An earthed stepper motor has to turn a capacitor shaft that is live at 13.56 MHz, up to 8 kV peak. This piece sits between their hubs and is all that joins them.

Zero is the lower hub's top face. The upper hub's face is nominally 31.5 mm above it; allow 0.5 mm for tolerances. Both hubs are 18 mm across, and each has a slot 5 mm wide and 5 mm deep right across its face, the two at right angles. The shafts, 6.33 mm below and 5 mm above, end level with the hubs' faces and so fill the middle of the slots.

The axes may be 0.3 mm out of line. The torque is 0.18 N m both ways. Its upper end is plugged in blind, inside a tube of 30 mm bore, and the piece must not wander off the axis. Give it at least 50 mm of surface path from hub to hub. We build 1,000 units a year.

PEEK insulates, keeps its stiffness when warm and slides well on metal. The piece is turned from rod, then milled at the ends.

The body is 30.9 long, which leaves 0.6 of end play. A plain rod would have only that much surface path. Five grooves, 3 wide and cut down to 11 across, add 7 each: 30.9 + 35 = 66. At the 11 mm core the torque gives just 16 × 180 / (π × 11³) = 0.7 MPa.

Each end has a tongue 4.95 wide and 4.8 long, the two crossed. Each slides along its own slot, so together they take up offset in any direction. Chamfers of 1 mm lead them in, the upper one blind.

A 7 mm eye, 5 deep, in each end clears the shaft and splits the tongue into two keys. The lower shaft has 0.33 of room all round in it, enough for the offset but too little for the spacer to wander.

The model, in CadQuery:

```python
"""Coupling spacer."""

import cadquery as cq

PLAY = 0.05
BODY_H = 115
SHAFT_TOP = BODY_H + 39
TERMINAL_T = 2
RING_Z = BODY_H + TERMINAL_T
RING_T = 10
STANDOFF_Z = RING_Z + RING_T
STANDOFF_H = 76.5
BRACKET_Z = STANDOFF_Z + STANDOFF_H
BRACKET_T = 2
MOTOR_Z = BRACKET_Z + BRACKET_T
ROTOR_L = 20
HUB_D = 18
TONGUE_W, TONGUE_L, TONGUE_LEAD_IN, TONGUE_H = 5, 4.8, 1, 5  # the last is the depth of its slot
SPACER_EYE = 7  # the shafts' ends stand loosely in it and keep the spacer near the axis
FLOAT = 0.6  # end play for the stack's tolerances; each hub is set flush with its shaft's end
ROTOR_END = MOTOR_Z - ROTOR_L
SPACER_L = ROTOR_END - FLOAT - SHAFT_TOP
GROOVE_D, GROOVE_W, GROOVE_PITCH, GROOVES = 11, 3, 5.5, 5  # lengthen the creepage path to 66


def make_spacer_blank():
    grooves = (
        cq.Workplane("XZ")
        .center(HUB_D / 2, SPACER_L / 2)
        .rarray(1, GROOVE_PITCH, 1, GROOVES)
        .rect(HUB_D - GROOVE_D, GROOVE_W)
        .revolve(360, (-HUB_D / 2, 0), (-HUB_D / 2, 1))
    )
    return (
        cq.Workplane("XY", origin=(0, 0, -TONGUE_L))
        .circle(HUB_D / 2)
        .extrude(SPACER_L + 2 * TONGUE_L)
        .cut(grooves)
    )


spacer = make_spacer_blank()
side = (TONGUE_W - PLAY + HUB_D) / 2
for z, x, y in ((-TONGUE_L, 0, side), (SPACER_L, side, 0)):
    spacer = spacer.cut(
        cq.Workplane("XY", origin=(0, 0, z))
        .pushPoints([(x, y), (-x, -y)])
        .rect(HUB_D, HUB_D)
        .extrude(TONGUE_L)
    )
spacer = spacer.faces("<Z").edges("|X").chamfer(TONGUE_LEAD_IN)
spacer = spacer.faces(">Z").edges("|Y").chamfer(TONGUE_LEAD_IN)
for z, depth in ((-TONGUE_L, TONGUE_H), (SPACER_L + TONGUE_L, -TONGUE_H)):
    spacer = spacer.cut(cq.Workplane("XY", origin=(0, 0, z)).circle(SPACER_EYE / 2).extrude(depth))

result = spacer
```
